- Keeps water out of a small camera housing under its rear cover. 50 a year.
- The housing has a flat bed, 50.6 mm wide, 68 mm tall and 2 mm deep. The cover closes hard on the rim at its sides and foot; at the top the bed ends under the housing's roof, and the cover leaves a 0.3 mm gap there.
- Measured down from the bed's top: the camera's opening, 36 mm wide, runs from 3.5 to 50 mm; a screw's access hole, 6.5 mm across, is centred at 59 mm.
- Four 2.9 mm cover screws pass through, 22 mm either side of the middle, 6 and 44 mm down.
- It should stay on the cover when that is taken off.
- Drips, condensation, up to 40 °C outside.

A frame would seal the camera's opening but leave the access hole below it open. A full sheet covers both, and is simpler to cut and to stick on straight.

Soft foam, 3 mm thick, is pressed to the bed's 2 mm when the cover meets its rim. The squeeze is then always a third, however hard the screws are driven. At 50 × 67 mm with 2 mm corners it drops into the bed with 0.3 mm at each side and 0.5 mm at top and bottom. The narrowest sealing strip is the 2.5 mm between each screw and the opening; above the opening there are 3 mm, and the sides have 7 mm.

The screw holes are 2.9 mm, the screws' own size, so the foam hugs them and no water follows the threads. Self-adhesive backing holds it to the cover. The laser cuts it without a die.

CAD program (CadQuery, mm):

```python
"""Head gasket. Lines the whole cover, and hugs its screws.

Origin in the middle of the sheet, 34 below the bed's top; y runs up.
LENS_Z and HEAD_PAD_Z are heights over the housing's underside.
"""

import cadquery as cq

SIDES = (-1, 1)
FOAM = 3
HEAD = (55, 55, 73)
HEAD_WALL = 3
LENS_Z = 48
HEAD_SCREWS = (44, 38)
HEAD_PAD = (50, 67)


def grid(across, along, x=0, y=0):
    """The four corners of a bolt pattern."""
    return [(x + i * across / 2, y + j * along / 2) for i in SIDES for j in SIDES]


HEAD_FIXINGS = grid(*HEAD_SCREWS, 0, LENS_Z - 3)
HEAD_PAD_Z = HEAD[2] - HEAD_WALL - 0.5 - HEAD_PAD[1] / 2
size = (*HEAD_PAD, FOAM)
radius = 2
holes = [(x, z - HEAD_PAD_Z) for x, z in HEAD_FIXINGS]
d = 2.9

result = (
    cq.Workplane("XY")
    .box(*size, centered=(True, True, False))
    .edges("|Z")
    .fillet(radius)
    .cut(cq.Workplane("XY").pushPoints(holes).circle(d / 2).extrude(size[2]))
)
```
